At the centre of a tool balancer, this shaft holds the inner end of a spiral spring while a drum spins round it. Heights count from the middle. Shells with 8 mm holes carry it; their inner faces lie at ±10.2 mm and their outer faces at ±11. The drum's two bearings have 10 mm bores, from 8.2 to 10.0 mm on each side. The spring is 16 mm wide and 0.45 mm thick. Its first turn closes on 17 mm and ends in an inward leg 3.4 mm deep, with a bend of 1.25 mm radius. In front, a knob's socket runs from 11.4 to 22.8 mm. It is 8.1 mm round with flats 6.3 mm apart, narrowing to 6.0 mm, and an M4 screw holds it. The spring's torque reaches 0.93 N m, and the rope pulls sideways with up to 73.5 N. We need 50,000 a year.

Everything here runs on one axis, so I turn all diameters from free-cutting bar in one chucking and add flats and slot afterwards. Zinc protects it.

- The core is 17 mm across and 16.1 mm long, to match the spring.
- The bearings are 9.8 mm, for 0.2 mm of play in the drum. Their shoulders stand 0.15 mm inside each shell face and locate the shaft endways.
- The journals are 7.8 mm and run 1 mm past the rear shell.

The spring's leg drops into a slot 0.8 mm wide. Its floor lies 5 mm from the axis, just outside the bearings' 4.9 mm radius, so the cut never touches a running surface. A step in the slot's lip beds the spring's bend, which would otherwise lie over a sharp corner.

The front end has two flats 6 mm across and an M4 thread 8 mm deep, in a 10.5 mm hole. It ends at 22.8 mm, against the socket's floor. Both ends are chamfered.

CAD program (build123d, mm):

```python
"""Arbor."""

from build123d import *

PLAY = 0.2
SHEET, DEPTH = 0.8, 11
INSIDE = DEPTH - SHEET
M4 = 4
M4_CORE = 3.3
JOURNAL_HOLE, BEARING_HOLE, CORE_D, FLATS = 8, 10, 17, 6
JOURNAL_D, BEARING_D = JOURNAL_HOLE - PLAY, BEARING_HOLE - PLAY
END_PLAY, TAIL, ARBOR_CHAMFER = 0.15, 1, 0.4
SLOT_W, SLOT_FLOOR, TAP_DEPTH, DRILL_DEPTH = 0.8, 5, 8, 10.5
DRUM_W = 16.4
STRIP_T = 0.45
CURL_R = 1.25
SLOT_X = CURL_R + (SLOT_W - STRIP_T) / 2
KNOB_WALL = 2
SEAT = 13.8
HUB_GAP = 0.4
ARBOR_END = DEPTH + SEAT - KNOB_WALL
UP = (Align.CENTER, Align.CENTER, Align.MIN)


def at_height(part, z):
    return part.edges().filter_by(lambda e: all(abs((e @ u).Z - z) < 1e-3 for u in (0, 0.5, 1)))


CORE_END, BEARING_END, FLATS_FROM = DRUM_W / 2 - END_PLAY, INSIDE - END_PLAY, DEPTH + HUB_GAP / 2

with BuildPart() as part:
    Cylinder(CORE_D / 2, 2 * CORE_END)
    Cylinder(BEARING_D / 2, 2 * BEARING_END)
    with Locations((0, 0, -DEPTH - TAIL)):
        Cylinder(JOURNAL_D / 2, DEPTH + TAIL + ARBOR_END, align=UP)
    chamfer(at_height(part, ARBOR_END) + at_height(part, -DEPTH - TAIL), ARBOR_CHAMFER)
    with Locations((0, 0, FLATS_FROM)), GridLocations(FLATS + JOURNAL_D, 0, 2, 1):  # flats for the knob
        Box(JOURNAL_D, JOURNAL_D, ARBOR_END, align=UP, mode=Mode.SUBTRACT)
    with Locations((-SLOT_X, SLOT_FLOOR + CORE_D / 2)):  # slot for the spiral spring
        Box(SLOT_W, CORE_D, DRUM_W, mode=Mode.SUBTRACT)
    with Locations((SLOT_W - SLOT_X, CORE_D - SLOT_W)):  # a step in its lip beds the spring's bend
        Box(SLOT_W, CORE_D, DRUM_W, mode=Mode.SUBTRACT)
    with Locations((0, 0, ARBOR_END)):
        Hole(M4 / 2, TAP_DEPTH)
        Hole(M4_CORE / 2, DRILL_DEPTH)

result = part.part
```
